You have the slotted half of a foot-care nail nipper: one jaw, one handle. Datum is the pivot; x runs back to the hand, z = 0 is the middle plane, jaw on +y, handle on −y.
- Other half: 3 mm tongue between lines at +60° to x, 10.8 mm ahead of and 9.6 behind the pivot. Its heel needs a square stop at x = 9.4. Its shoulders lie at −60°, 11.6 ahead and 10.7 behind.
- Pivot rivet: 3 mm, ends 3.6 mm × 90°.
- Edges meet on y = 0 through (x, z) = (−34, 3.7), (−25, 0.9), (−17.5, −4).
- Leaf spring: tail radius 58 about (76, 36.8); M2 × 3 screw at (65.2, −20.2).
- Latch: 1.5 mm thick, on a 1.5 mm pin (ends 2 mm × 60°) at (100.5, −13).
- Latch spring: 1.2 mm wire, entering at (81.6, −20.9), 50° to x, 3.8 deep.

Squeeze 300 N at x = 75, wet gloves, 134 °C steam. 20,000 a year.

The tongue has to be caged on both faces, so the head is 8 mm thick with a 3.04 mm slot, leaving two 2.48 mm cheeks. Together they are thicker than the tongue, so they aren't the weak section. Their slanted edges stay 0.3 mm off the other half's shoulders, which leaves the cutting edges as the closing stop.

I forge it in 420 stainless, since the volume pays for dies, then mill it and broach the slot. The cheeks are spread hot to let the other jaw through and pressed shut while soft; the joined pair is hardened to 50 HRC.

The jaw has a deep hollow behind a concave bevel, honed to a 42° wedge with a 0.02 mm land. The handle is 11 mm wide and 4.5 mm deep at the grip, with diamond knurl on its back for wet gloves. A 1.7 mm slit takes the latch. The wire's hole ends in the drill's cone, where the leg seats.

The model, in FreeCAD:

```python
"""Box half."""

import FreeCAD as App
import Part
from FreeCAD import Vector
from math import cos, dist, radians, sin, tan

POINT_X, CORNER_X = -34, -25.2
HEAD_W, HEAD_T = 13.2, 8
STEP, STEP_DRAFT = [(14.6, HEAD_W / 2), (17.4, 2)], 15  # where the head steps down to the handle
STEP_R, NECK_X, NECK_R = 2, 20.5, 5  # the step blends into the handle, and the head's side runs out into its back
EDGE = [(POINT_X, 3.7), (-25, 0.9), (-17.5, -HEAD_T / 2)]  # x, z of the cutting edge, from point to heel
HOLLOW_LAND = 0.15  # least width that the hollow leaves for hardening
LAND, HONE_ANGLE, HONE_W = 0.02, 42, 1.2  # width on which the edges meet, and the wedge that is honed behind it
HOLLOW = [(0, 6.2, 36), (0.5, 4.2, 42), (1.02, 1.6, 62)]  # levels: share of the edge, radius at the rear, angle at the edge
HOLLOW_END = -13.7
INSIDE_R = 2.5  # inside corners of the outline
SEAM_ANGLE = 60
FRONT_SEAM, REAR_SEAM = 11.3, 10.4  # from the pivot
SLOT_T = 3.04
SLOT_REAR, THROAT_GAP = 10.1, 0.7
STOP_X = 9.4  # the tongue's heel meets the end of the slot
PIVOT_HEAD = 3.6
PIVOT_D = 3
BACK = [(12, 6.4, 2.6, 3.6), (17, 6.9, 2.8, 3.7), (22, 8.5, 3.6, 3.8), (30, 12, 4.8, 4.2), (40, 16.4, 4.8, 4.6), (50, 20.6, 4.6, 5), (62, 24.4, 4.3, 5.4),
        (75, 25.7, 4, 5.5), (85, 24.7, 3.6, 5.1), (93, 22.1, 3.2, 4.6), (101, 17.7, 2.8, 4.5), (107, 13, 2.6, 4.5)]
HANDLE_W, KNOB_T = 2 * max(row[3] for row in BACK), 2 * BACK[-1][3]
ROOT, KNEE_X, KNEE_R, FLARE = (12, 0.8), 22.5, 40, 24.5  # inner face, up to the bow
BOW_X, BOW_Y, BOW_R = 76, 21.2, 58  # crown and radius of the inner face
BOW = Vector(BOW_X, BOW_Y - BOW_R, 0)
PIN_X, PIN_Y, PIN_HEAD = 100.5, 13, 2
KNOB_R, KNOB_ROUND = 3.7, 1.5
ROUND_Z, ROUND_GAP = KNOB_T / 2 + 0.1 - KNOB_ROUND, 0.02  # the rounding of the knob's edges runs out just off its faces
PIN_D, PIN_SINK = 1.5, 60  # each pin is upset tight in its knob; angle of the countersinks
SLIT_T, SLIT_Y = 1.7, 19.5
KNURL_START, KNURL_COUNT, KNURL_PITCH = 30, 39, 1.4  # along the back
KNURL_DEPTHS, KNURL_HALF, KNURL_ANGLE = (0.22, 0.26), 2.6, 90  # of each hand; to each side of the crown; of the V
BORDER_DEPTH, BORDER_HALF, BORDER_ANGLE = 0.15, 3, 60  # a fine groove along each side of the knurl
SCREW_ANGLE = 10.7
SCREW_D = 2
TAP_DEPTH = 3.5
WIRE_D = 1.2
WIRE_X = 81.6
WIRE_LEG = 50
WIRE_DEPTH = 3.8
WIRE_CHAMFER = 0.4
DRILL_SLOPE = tan(radians(90 - 118 / 2))
WIRE_BORE = WIRE_DEPTH - WIRE_CHAMFER * DRILL_SLOPE  # depth of the hole's full diameter: the leg's end seats in the drill's cone


def polar(length, angle):
    return Vector(length * cos(radians(angle)), length * sin(radians(angle)), 0)


def seam(distance, y):
    """The point at y on a slanted line of the joint, which passes that far behind the pivot."""
    return Vector((distance + y * cos(radians(SEAM_ANGLE))) / sin(radians(SEAM_ANGLE)), y, 0)


def band(front, rear):
    """Corners of the strip between two slanted lines of the joint."""
    return [seam(-front, -HEAD_W), seam(rear, -HEAD_W), seam(rear, HEAD_W), seam(-front, HEAD_W)]


def on_bow(x, inside=0):
    return Vector(x, BOW.y + ((BOW_R - inside) ** 2 - (x - BOW_X) ** 2) ** 0.5, 0)


def arc(start, middle, end):
    return Part.Arc(start, middle, end).toShape()


def line(start, end):
    return Part.LineSegment(start, end).toShape()


def polygon_face(corners):
    return Part.Face(Part.makePolygon([*corners, corners[0]]))


def cutting_edge():
    return arc(*[Vector(x, 0, z) for x, z in EDGE])


def countersunk(x, y, thickness, diameter, head, angle):
    """A hole along z, countersunk at both faces."""
    neck = thickness / 2 - (head - diameter) / 2 / tan(radians(angle / 2))
    profile = [(0, -thickness), (head / 2, -thickness), (head / 2, -thickness / 2), (diameter / 2, -neck),
               (diameter / 2, neck), (head / 2, thickness / 2), (head / 2, thickness), (0, thickness)]
    return polygon_face([Vector(x + r, y, z) for r, z in profile]).revolve(Vector(x, y, 0), Vector(0, 0, 1), 360)


def plan():
    """Outline of the half, jaw at -y and handle at +y, with the edges of the cheeks. The rounded back lies inside it."""
    side, bow, neck = HEAD_W / 2, BOW + polar(BOW_R, 90 + FLARE), on_bow(PIN_X - KNOB_R)
    knee, throat = Vector(KNEE_X, bow.y - (bow.x - KNEE_X) * tan(radians(FLARE)), 0), seam(-FRONT_SEAM, -THROAT_GAP)
    slope = (knee.y - ROOT[1]) / (knee.x - ROOT[0])
    root_y = (ROOT[1] + slope * (seam(REAR_SEAM, 0).x - ROOT[0])) / (1 - slope / tan(radians(SEAM_ANGLE)))
    root = seam(REAR_SEAM, root_y)
    knob_start, knob_end = Vector(PIN_X - KNOB_R, PIN_Y, 0), Vector(PIN_X + KNOB_R, PIN_Y, 0)
    corners = [knob_end, Vector(PIN_X + KNOB_R, 2 * BOW_Y, 0), Vector(NECK_X, 2 * BOW_Y, 0), Vector(NECK_X, side, 0), seam(-FRONT_SEAM, side), throat,
               Vector(EDGE[2][0] + 2, throat.y, 0), Vector(EDGE[2][0] + 0.5, 0, 0), Vector(POINT_X, 0, 0), Vector(CORNER_X, -side, 0),
               seam(REAR_SEAM, -side), root, knee, bow]
    outline = Part.Wire(Part.makePolygon(corners).Edges + [
        arc(bow, Vector(BOW_X, BOW_Y, 0), neck),
        line(neck, knob_start),
        arc(knob_start, Vector(PIN_X, PIN_Y - KNOB_R, 0), knob_end),
    ])
    solid = Part.Face(outline).translated(Vector(0, 0, -HANDLE_W)).extrude(Vector(0, 0, 2 * HANDLE_W))
    for at, radius in [(throat, INSIDE_R), (root, INSIDE_R), (neck, INSIDE_R), (knee, KNEE_R), (Vector(NECK_X, side, 0), NECK_R)]:
        corner = min(solid.Edges, key=lambda e: (e.CenterOfMass - at).Length)
        solid = solid.makeFillet(radius, [corner])
    return solid


def handle():
    """The rounded back of a handle, running inward as a flat bar."""
    sections = []
    for x, y, depth, half in BACK:
        curve = Part.BezierCurve()
        curve.setPoles([Vector(x, y - depth, -half), Vector(x, y + depth / 3, -half), Vector(x, y + depth / 3, half), Vector(x, y - depth, half)])
        bar = Part.makePolygon([Vector(x, y - depth, half), Vector(x, y - 18, half), Vector(x, y - 18, -half), Vector(x, y - depth, -half)])
        sections.append(Part.Wire([curve.toShape()] + bar.Edges))
    return Part.makeLoft(sections, True, False, False, 8)


def head_and_handle():
    """The slab of the head, wider than its outline, with the blended step down to the handle."""
    a, b = (Vector(x, y, 0) for x, y in STEP)
    step = b - a
    a = a - step * 2
    lean = tan(radians(STEP_DRAFT)) * step.Length / -step.y  # of the step's face, along x
    top, far = HEAD_T - 1, POINT_X - 30
    near, ridge = a.x - (top - HEAD_T / 2) * lean, a.x + HEAD_T / 2 * lean
    profile = [(far, -top), (near, -top), (ridge, 0), (near, top), (far, top)]
    slab = polygon_face([Vector(x, a.y, z) for x, z in profile]).extrude(step * 7)
    body = handle().fuse(slab)
    blend = App.BoundBox(STEP[0][0], -HEAD_T / 2, -HEAD_T / 2, KNEE_X, HEAD_W, HEAD_T / 2)
    body = body.makeFillet(STEP_R, [e for e in body.Edges if blend.isInside(e.CenterOfMass)])
    for z in (HEAD_T / 2, -1.5 * HEAD_T):
        body = body.cut(Part.makeBox(BOW_X, BOW_X, HEAD_T, Vector(KNEE_X - BOW_X, -BOW_X / 2, z)))
    return body


def hollow():
    """The hollow of the jaw at -y: half teardrops, each starting just behind the cutting edge, the lowest being the relief opening."""
    edge, sections = cutting_edge(), []
    for share, radius, angle in HOLLOW:
        if share:
            at = edge.FirstParameter + share * (edge.LastParameter - edge.FirstParameter)
            along = edge.tangentAt(at)
            start = edge.valueAt(at) + Vector(-along.z, 0, along.x) * HOLLOW_LAND
        else:
            start = Vector(POINT_X + 0.2, 0, HEAD_T / 2 + 0.1)
        way, widest = polar(1, -angle), Vector(HOLLOW_END - radius, -radius, 0)
        lead = Vector(start.x, 0, 0) - way
        corner = Vector(start.x + radius / tan(radians(angle)), -radius, 0)
        reach = (widest - corner).Length
        flank_end = corner - way * reach
        bend_r = reach / tan(radians(angle / 2))
        bend = widest + Vector(0, bend_r, 0) + polar(bend_r, -90 - angle / 2)
        end = Vector(HOLLOW_END, 0, 0)
        flank = Part.makePolygon([end, Vector(HOLLOW_END, lead.y, 0), lead, flank_end])
        section = Part.Wire(flank.Edges + [
            arc(flank_end, bend, widest),
            arc(widest, Vector(HOLLOW_END - radius, 0, 0) + polar(radius, -45), end),
        ])
        sections.append(section.translated(Vector(0, 0, start.z)))
    return Part.makeLoft(sections, True, False, False, 8)


def honed():
    """What the hone takes from the hollow's side of the edge: a cone about the axis of the outer bevel."""
    circle, slope = cutting_edge().Curve, tan(radians(HONE_ANGLE))
    near, far = circle.Radius + LAND - 0.2 * slope, circle.Radius + LAND + HONE_W * slope
    profile = [circle.Center + Vector(r, y, 0) for r, y in [(near, 0.2), (far, -HONE_W), (far, 0.2)]]
    return polygon_face(profile).revolve(circle.Center, Vector(0, 1, 0), 360)


def knob_rim():
    """From the neck round the knob to the handle's end."""
    neck = on_bow(PIN_X - KNOB_R - INSIDE_R, INSIDE_R)
    neck_end = neck + polar(INSIDE_R, 0)
    knob_start, knob_end = Vector(PIN_X - KNOB_R, PIN_Y, 0), Vector(PIN_X + KNOB_R, PIN_Y, 0)
    return Part.Wire([
        arc(neck + polar(INSIDE_R, 135), neck + polar(INSIDE_R, 67.5), neck_end),
        line(neck_end, knob_start),
        arc(knob_start, Vector(PIN_X, PIN_Y - KNOB_R, 0), knob_end),
        line(knob_end, Vector(PIN_X + KNOB_R, SLIT_Y, 0)),
    ])


def knob_rounding(way):
    """What rounds the knob's edge at one face."""
    def seat(x, z):
        return Vector(PIN_X + KNOB_R + ROUND_GAP - KNOB_ROUND + x, SLIT_Y, way * (ROUND_Z + z))

    middle = polar(KNOB_ROUND, 45)
    corners = [seat(KNOB_ROUND, 0), seat(1.5 * KNOB_ROUND, 0), seat(1.5 * KNOB_ROUND, 1.5 * KNOB_ROUND),
               seat(0, 1.5 * KNOB_ROUND), seat(0, KNOB_ROUND)]
    profile = Part.Wire(Part.makePolygon(corners).Edges + [arc(corners[-1], seat(middle.x, middle.y), corners[0])])
    return knob_rim().makePipeShell([profile], True, False)


def half():
    """A hollow jaw with its bevel and honed edge, the head, and the handle with its screw hole and slit knob."""
    circle = cutting_edge().Curve
    bevel = Part.makeCylinder(circle.Radius, 2 * HEAD_W, circle.Center - Vector(0, HEAD_W, 0), Vector(0, 1, 0))
    slit_l = PIN_X - BOW_X
    slit = Part.makeBox(slit_l, SLIT_Y, SLIT_T, Vector(PIN_X - slit_l / 2, 0, -SLIT_T / 2))
    # the spring screw stands square on the inner face of the handle
    screw_seat, screw_axis = BOW + polar(BOW_R, 90 + SCREW_ANGLE), polar(1, SCREW_ANGLE - 90)
    screw_hole = Part.makeCylinder(SCREW_D / 2, 2 * TAP_DEPTH, screw_seat - screw_axis * TAP_DEPTH, screw_axis)
    return (
        head_and_handle()
        .common(plan())
        .cut(bevel)
        .cut(hollow())
        .cut(honed())
        .cut(knob_rounding(1))
        .cut(knob_rounding(-1))
        .cut(slit)
        .cut(countersunk(PIN_X, PIN_Y, KNOB_T, PIN_D, PIN_HEAD, PIN_SINK))
        .cut(screw_hole)
    )


GIRTH, BACK_L = 1.2 * HANDLE_W, sum(dist(a[:2], b[:2]) for a, b in zip(BACK, BACK[1:]))
KNURL_L = KNURL_COUNT * KNURL_PITCH

back = max(handle().Faces, key=lambda f: f.CenterOfMass.y)
U0, U1, V0, V1 = back.ParameterRange


def on_back(along, around, sunk):
    """The point that far along the back and round from its crown, sunk toward the other handle. The handle lies at -y."""
    at = back.valueAt(U0 + (0.5 - around / GIRTH) * (U1 - U0), V0 + along / BACK_L * (V1 - V0))
    return Vector(at.x, sunk - at.y, at.z)


def knurl_lines(hand):
    """The floor of each groove of one hand of the diamond knurl: it wraps slantwise round the back and runs out at the field's edge."""
    depth = KNURL_DEPTHS[hand < 0]
    for middle in (k * KNURL_PITCH for k in range(-1, KNURL_COUNT + 2)):
        low, high = max(-KNURL_HALF, -middle), min(KNURL_HALF, KNURL_L - middle)
        spots = [(low, -0.05), (low + 0.4, depth), ((low + high) / 2, depth), (high - 0.4, depth), (high, -0.05)]
        yield [on_back(KNURL_START + middle + run, hand * run, sunk) for run, sunk in spots]


def border_lines():
    spots = [(-0.4, -0.05), *[(KNURL_L * k / 16, BORDER_DEPTH) for k in range(17)], (KNURL_L + 0.4, -0.05)]
    return [[on_back(KNURL_START + run, way * BORDER_HALF, sunk) for run, sunk in spots] for way in (1, -1)]


def vee_track(floor, angle):
    up = Vector(0, -0.8, 0)
    across = (floor[-2] - floor[1]).cross(up).normalize() * (0.84 * tan(radians(angle / 2)))
    vees = [(p, p + up + across, p + up - across) for p in floor]
    flanks = [(a[i], a[i - 1], b[i - 1], b[i]) for a, b in zip(vees, vees[1:]) for i in range(3)]
    faces = [polygon_face(f) for f in (vees[0], *flanks, vees[-1][::-1])]
    return Part.makeSolid(Part.makeShell(faces))


def knurled(part):
    """The part less the tracks of the V cutters: the borders, and one hand after the other."""
    for lines, angle in ((border_lines(), BORDER_ANGLE), (knurl_lines(1), KNURL_ANGLE), (knurl_lines(-1), KNURL_ANGLE)):
        part = part.cut([vee_track(floor, angle) for floor in lines])
    return part


# the slot, with the square face that ends the opening
slot = (
    polygon_face(band(FRONT_SEAM, SLOT_REAR))
    .translated(Vector(0, 0, -SLOT_T / 2))
    .extrude(Vector(0, 0, SLOT_T))
    .fuse(Part.makeBox(STOP_X, 2 * HEAD_W, SLOT_T, Vector(0, -HEAD_W, -SLOT_T / 2)))
    .removeSplitter()
)

wire_axis = polar(1, WIRE_LEG)
wire_seat = Vector(WIRE_X, -on_bow(WIRE_X).y, 0) - wire_axis * WIRE_BORE
wire_hole = Part.makeCylinder(WIRE_D / 2, WIRE_BORE + WIRE_D, wire_seat, wire_axis).fuse(
    Part.makeCone(WIRE_D / 2, 0, WIRE_D / 2 * DRILL_SLOPE, wire_seat, wire_axis * -1)
)

piece = (
    half()
    .mirror(Vector(0, 0, 0), Vector(0, 1, 0))
    .cut(slot)
    .cut(countersunk(0, 0, HEAD_T, PIVOT_D, PIVOT_HEAD, 90))
    .cut(wire_hole)
)

result = knurled(piece)
Part.show(result)
```
